This rod carries the pull of a robot's spring balancer, 26 kN at most, from the piston to the eye on the lower arm. It goes through its 200 mm stroke with every large arm movement, for six years of two-shift work. Datum is the eye's end face. The eye has an M24 thread there, 33.5 deep. The piston's front face lies 471 behind the datum; the piston is 36 thick at its 24.5 mm bore, and a standard M24 nut, 21.5 high, goes behind it. In between, the rod slides in two PTFE-lined bushes of 40 mm bore and past a rubber wiper. The exposed length meets dust and splashes. We build 400 balancers a year.

The pull is tension that rises and falls, so the thread at the eye decides. Its undercut is the thinnest section, 19.6 mm: 26,000 / 302 = 86 MPa. That is low enough for years of cycles in 42CrMo4, but only with rounded corners: at sharp ones cracks start. The undercut's corners therefore have a 1.6 mm radius. At the shoulder it reaches 22.8 mm across, and the eye's thread is 20.8 mm inside, so we ask the eye's designer to countersink its mouth to 25 mm; otherwise the shoulder can't seat. The peak stress there is then about 2.1 x 86 = 180 MPa, still low for this steel. The rear shoulder's corner has 0.8 mm, which the 1 mm chamfer on the piston's bore clears.

The body is turned, chromed and ground to 39.92, which leaves 0.08 in the bushes. The chrome resists dust under the wiper and keeps rust off the exposed length.

Both ends step down to M24, and the two shoulders do the locating. The piston is clamped between the rear shoulder and its nut. The rear end is 62 long: 36 for the piston, 21.5 for the nut and 4.5 spare. At the front a 29 mm stub screws into the eye until the shoulder seats; the 6 mm undercut lets it close fully, and the hole is deeper than the stub. Tapers at both ends of the body lead it into the bushes. Overall length is 562.

CAD program (CadQuery, mm):

```python
"""Balancer rod, along z toward the eye. The datum, the eye's end face, lies at z = 350."""

import cadquery as cq

SHOULDER_X = 305
SLIP = 0.04
PIVOT_X = -332
EYE_R = 215
EYE_SHANK = 72
ROD_D = 40
PISTON_REST = -151
SPRINGS = ("Outer", "Middle", "Inner")
SPRING_STEP = 10
EYE_REST = SHOULDER_X - PIVOT_X - EYE_R
PISTON_NUT = PISTON_REST - 6
ROD_ENDS = (PISTON_NUT - 26, PISTON_REST + len(SPRINGS) * SPRING_STEP, EYE_REST - EYE_SHANK, EYE_REST - EYE_SHANK + 29)

a, b, c, d = ROD_ENDS

rod = (
    cq.Workplane("XZ")
    .polyline([(0, a), (10, a), (12, a + 2), (12, b), (ROD_D / 2 - 1, b), (ROD_D / 2 - SLIP, b + 2), (ROD_D / 2 - SLIP, c - 2), (ROD_D / 2 - 1, c),
               (9.8, c), (9.8, c + 6), (12, c + 6), (12, d - 2), (10, d), (0, d)])
    .close()
    .revolve(360, (0, 0), (0, 1))
)

# The inner corners of the rear shoulder and the undercut are rounded against cracks; the eye's thread must be countersunk to 25 to clear the front one
result = (
    rod
    .edges("%CIRCLE").filter(lambda e: abs(e.Center().z - b) < 0.01 and e.radius() < 12.5)
    .fillet(0.8)
    .edges("%CIRCLE").filter(lambda e: e.radius() < 9.9)
    .fillet(1.6)
)
```
